Control panel in the front end of a mobile robot; 1,000 a year. Datum: floor, robot's middle; x across, y rearward, z up; mm.

- Surface: radius 620 in plan to x ±190, then corners of radius 105; y -382 at z 52, leaning in by 3°.
- The body cover, lowered on last, has an opening to x ±232.4. Its upper edge is at z 119.4 and dips to z 90.4 between x ±51.
- Corner lights fill the space beyond x ±190, up to z 66.
- Two posts at (±75, -338) stand on z 52: spigots 10 across and 4 high under a 14 mm shoulder.
- Buttons, 16 mm: x -167 and -135, z 99 and 77. Projectors, M12: x ±105, z 100.
- Stop button, 16 mm, with a 43 mm ring: x 147, z 89. It gets slapped, and pulled.
- A depth camera looks out at z 64 through 75 x 16.
- The cover has ribs behind the upper edge at x ±125 and ±170; the chassis has lugs behind the lower edge at x ±150.

The stop button's blows and pulls decide how the panel is held. It is a 3 mm PC-ABS moulding, tough enough for a slap.

Two feet, 4 thick, reach back to the posts. Each has a drilled 10.5 mm eye round the spigot, and the post's shoulder keeps it down. A blow presses the panel's edges against the ribs and lugs behind them. Against a pull, four tabs, 12 wide and 2 thick, rise 7 mm above the panel's upper edge, and the cover drops in front of them at assembly.

The stop button sits in a dish, 56 wide at the face and 46 at its floor, 8 deep. This gives its ring a flat seat on a curved panel, and stiffens the wall round it.

The sides follow the opening with a 0.4 mm seam, and the lower corners are cut away for the lights. Button holes are 16.2 and projector holes 12.2, drilled square to the surface after moulding, so the mould needs no slides for them.

The model, in build123d:

```python
"""Front panel."""

import math
from build123d import *

HALF_W, HALF_L = 263, 382  # at the foot of the white covers
END_R, CORNER_R = 620, 105
LEAN = 3  # degrees that the covers lean in
WALL, SEAM = 3, 0.4
CORNER = 0.5  # radius of a moulding's inside corners, in walls; the outside of a corner is one wall rounder
COVER_Z = 52
SHOULDER_Z = 138
DECK_Z = 152
PANEL = [(51, 90), (90, 119), (232, 119)]  # upper edge of an end panel, from the middle out
PANEL_R, PANEL_Z, PANEL_DRAFT = 5, 51.5, 1
LENS_X = 190
LENS_Z = 66
BUTTONS = [(-167, 99), (-135, 99), (-167, 77), (-135, 77)]
PROJECTORS = [(-105, 100), (105, 100)]
STOP_BUTTON, STOP_DISH, STOP_SEAT, STOP_SUNK = (147, 89), 56, 46, 8
BUTTON_HOLE, PROJECTOR_HOLE = 16.2, 12.2  # 16 mm panel devices to IEC 60947-5-1; M12 barrels
SLOT_W, SLOT_H, SLOT_Z = 75, 16, 64  # for the depth camera
DISPLAY, DISPLAY_W, DISPLAY_H, DISPLAY_LAND = (-145, 90), 80, 48, 0.3
POSTS = [(236, -119), (75, -338)]  # carry covers and decks, on each side of each end
POST_SPIGOT = 10
FOOT_T = 4
PANEL_TABS, PANEL_TAB, PANEL_TAB_DRAFT = (100, 205), (12, 12, 2.2), 3  # reach behind the cover, against a pull on the button
RIM_Z = 50
CASTER_Y = 262


def sin(degrees):
    return math.sin(math.radians(degrees))


def cos(degrees):
    return math.cos(math.radians(degrees))


def tan(degrees):
    return math.tan(math.radians(degrees))


def both(points):
    """Each point and its twin across the middle."""
    return [(s * x, *rest) for x, *rest in points for s in (1, -1)]


def closed(half):
    """A symmetric outline from its right half."""
    return half + [(-x, y) for x, y in half[::-1]]


def frame(origin, z, x=None):
    """A place with its axis along z."""
    return Plane(origin, x_dir=x or ((0, 1, 0) if abs(z[0]) > 0.9 else (1, 0, 0)), z_dir=z).location


def rod(d, z0, z1, mode=Mode.ADD):
    """A cylinder about the z axis of each present place."""
    with Locations((0, 0, (z0 + z1) / 2)):
        Cylinder(d / 2, abs(z1 - z0), mode=mode)


def block(w, l, z0, z1, mode=Mode.ADD):
    with Locations((0, 0, (z0 + z1) / 2)):
        Box(w, l, abs(z1 - z0), mode=mode)


def rounded(points, r):
    with BuildSketch() as outline:
        Polygon(*points, align=None)
        fillet(outline.vertices(), r)
    return outline.sketch.face()


def turned(profile):
    """The solid of a half section [(radius, z), ...] about the z axis."""
    return Solid.revolve(Face(Wire.make_polygon([(r, 0, z) for r, z in profile])), 360, Axis.Z)


def inside_corners(shape, least=35):
    """The edges at which two faces meet in a hollow corner, by that many degrees or more."""
    normals = {}
    for face in shape.faces():
        for edge in face.edges():
            normals.setdefault(edge, []).append(face.normal_at(edge @ 0.5))
    return ShapeList(edge for edge, (a, *b) in normals.items() if b and a.get_angle(b[0]) > least and shape.is_inside(edge @ 0.5 + (a - b[0]) * 0.02))


def frustum(x, y, *rows):
    """A flat-faced block through level rectangles: height, width, length."""
    rings = [[(x + u * w / 2, y + v * l / 2, z) for u, v in ((1, 1), (-1, 1), (-1, -1), (1, -1))] for z, w, l in rows]
    sides = [[a[k - 1], a[k], b[k], b[k - 1]] for a, b in zip(rings, rings[1:]) for k in range(4)]
    return Solid(Shell([Face(Wire.make_polygon(corners)) for corners in (rings[0], rings[-1], *sides)]))


def barrel(w, l, end_r, corner_r, z=0):
    """Straight sides at x = w, crowned ends at y = l, round corners."""
    x, centre = w - corner_r, l - end_r
    y = centre + math.sqrt((end_r - corner_r) ** 2 - x**2)
    a = math.degrees(math.asin(x / (end_r - corner_r)))
    meet, mid = (end_r * sin(a), centre + end_r * cos(a)), (x + corner_r * sin(45 + a / 2), y + corner_r * cos(45 + a / 2))
    edges = []
    for s in (1, -1):
        p = [Vector(s * u, s * v, z) for u, v in ((w, -y), (w, y), mid, meet, (0, l), (-meet[0], meet[1]), (-mid[0], mid[1]), (-w, y))]
        edges += [Edge.make_line(*p[:2]), *(Edge.make_three_point_arc(*p[k : k + 3]) for k in (1, 3, 5))]
    return Wire(edges)


def plan(z, side, end=None):
    """The body's outline at height z, set in from the covers' foot."""
    return barrel(HALF_W - side, HALF_L - (side if end is None else end), END_R - side, CORNER_R - side, z)


def leaning(z0, z1, inset=0, lean=LEAN, foot=COVER_Z):
    """The outline drawn up from z0 to z1, leaning in; at the height foot it is set in by inset."""
    z, height = (z0, z1 - z0) if lean > 0 else (z1, z0 - z1)
    base = Face(plan(z, inset + (z - foot) * tan(lean)))
    return Solid.extrude_taper(base if base.normal_at().Z * height > 0 else -base, (0, 0, height), abs(lean))


def narrowing(face, y, reach, draft=PANEL_DRAFT):
    """An outline in x and z that is true at y, drawn through the front end; it narrows toward the front, for a mould."""
    return Solid.make_loft([Plane.XZ.offset(d - y) * face.outer_wire().offset_2d(-d * tan(draft)) for d in (-reach, reach)], ruled=True)


def on_panel(x, z):
    """A place on the front end's face, with its axis square to that face."""
    r = END_R - (z - COVER_Z) * tan(LEAN)
    a = math.degrees(math.asin(x / r))
    return frame((x, END_R - HALF_L - r * cos(a), z), (sin(a) * cos(LEAN), -cos(a) * cos(LEAN), sin(LEAN)), (cos(a), sin(a), 0))


def panel_form(grow=0):
    """What an end panel takes of the front end; its sides have draft for the cover's core."""
    (x0, z0), (x1, z1), (x2, z2) = PANEL
    half = [(x2 + grow + 2, RIM_Z - 10), (x2 + grow, z2 + grow), (x1 - grow / 3, z1 + grow), (x0 - grow / 3, z0 + grow)]
    return narrowing(rounded(closed(half), PANEL_R), -HALF_L + 2, 90)


FOOT_W, FOOT_TIP, FOOT_SEAT = 20, 9.5, (2, 5)  # a foot's width, how far it passes its post, and where its flat seat starts and ends
FOOT_EYE = POST_SPIGOT + 0.5  # drilled; the post's spigot stands in it, and its shoulder keeps the foot down


def foot(length):
    """A tab that reaches from a post toward -y and grows there, for draft.."""
    rows = [(y, FOOT_W + y / 12, FOOT_T + 2 * (y - min(max(y, FOOT_SEAT[0]), FOOT_SEAT[1])) * tan(0.7)) for y in (-FOOT_TIP, *FOOT_SEAT, length)]
    return Plane.XZ * Pos(0, FOOT_T / 2) * frustum(0, 0, *rows)


def stop_dish(grow=0):
    """The hollow in which a stop button sits, or what is left of the panel behind it."""
    slope = (STOP_DISH - STOP_SEAT) / 2 / STOP_SUNK
    seat = STOP_SEAT / 2 + grow * (math.hypot(1, slope) - slope)
    dish = turned([(0, -STOP_SUNK - grow), (seat, -STOP_SUNK - grow), (seat + slope * (STOP_SUNK + grow + 2), 2), (0, 2)])
    return on_panel(*STOP_BUTTON) * dish.fillet(CORNER * WALL + grow, dish.edges().filter_by(GeomType.CIRCLE).group_by(Axis.Z)[0])


def panel_tabs(inset):
    """Rise from a panel's back to behind its cover.."""
    (w, h, t), edge = PANEL_TAB, PANEL[1][1]
    band = leaning(edge - h, edge + h, inset) - leaning(RIM_Z, DECK_Z, WALL + t)
    outline = rounded(closed([(w / 2, edge - 5), (w / 2, edge - 5 + h)]), 2)
    return [narrowing(Pos(x, 0) * outline, on_panel(x, edge).position.Y, 30, -PANEL_TAB_DRAFT) & band for tab in PANEL_TABS for x in (tab, -tab)]


def panel_moulding(front):
    """A black end panel before its holes are drilled, drawn at the front end."""
    with BuildPart() as p:
        add(leaning(PANEL_Z, SHOULDER_Z))
        add(leaning(RIM_Z, SHOULDER_Z + 1, WALL), mode=Mode.SUBTRACT)
        for x, y in both(POSTS[1:]):
            add(Pos(x, y, COVER_Z) * foot(42) & leaning(RIM_Z, SHOULDER_Z, 1))
        add(stop_dish(WALL) & leaning(RIM_Z, SHOULDER_Z, 1))
        fillet(inside_corners(p.part).filter_by(lambda edge: edge.center().Z > COVER_Z), CORNER * WALL)  # the roots of dish and feet
        add(stop_dish(), mode=Mode.SUBTRACT)
        add(panel_tabs(WALL / 2))
        add(panel_form(), mode=Mode.INTERSECT)
        add(panel_tabs(WALL + 0.2))
        if front:
            with BuildSketch(Plane.XZ.offset(HALF_L - 10)):
                with Locations((0, SLOT_Z)):
                    SlotOverall(SLOT_W, SLOT_H)
            extrude(amount=20, mode=Mode.SUBTRACT)
            with Locations(*both([(LENS_X - SEAM + 40, -CASTER_Y)])):
                block(80, 240, RIM_Z, LENS_Z + SEAM, Mode.SUBTRACT)
        else:
            with BuildSketch(Plane(on_panel(*DISPLAY)).offset(-2.4)):  # a flat land for the display's bezel
                RectangleRounded(DISPLAY_W + 9, DISPLAY_H + 6, 5)
            extrude(amount=2.4 + DISPLAY_LAND, taper=25)
            opening = Pos(DISPLAY[0] + 0.3, DISPLAY[1]) * rounded(closed([(DISPLAY_W / 2 - 3, s * (DISPLAY_H / 2 - 2)) for s in (-1, 1)]), 2)
            add(narrowing(opening, on_panel(*DISPLAY).position.Y, 25, -PANEL_DRAFT), mode=Mode.SUBTRACT)
    return p.part


STOP_PLACE = on_panel(*STOP_BUTTON) * Pos(0, 0, -STOP_SUNK)
BUTTON_PLACES, PROJECTOR_PLACES = ([on_panel(*spot) for spot in spots] for spots in (BUTTONS, PROJECTORS))


def panel_holes(front):
    """Diameter, depth and places."""
    eyes = [Pos(x, y, COVER_Z + FOOT_T) for x, y in both(POSTS[1:])]
    return [(BUTTON_HOLE, WALL, [STOP_PLACE] + BUTTON_PLACES * front), (FOOT_EYE, FOOT_T, eyes)] + [(PROJECTOR_HOLE, WALL, PROJECTOR_PLACES)] * front


front = True

with BuildPart() as p:
    add(panel_moulding(front))
    for d, depth, places in panel_holes(front):
        with Locations(*places):
            rod(d, -depth - 1, 1, Mode.SUBTRACT)

result = p.part
```
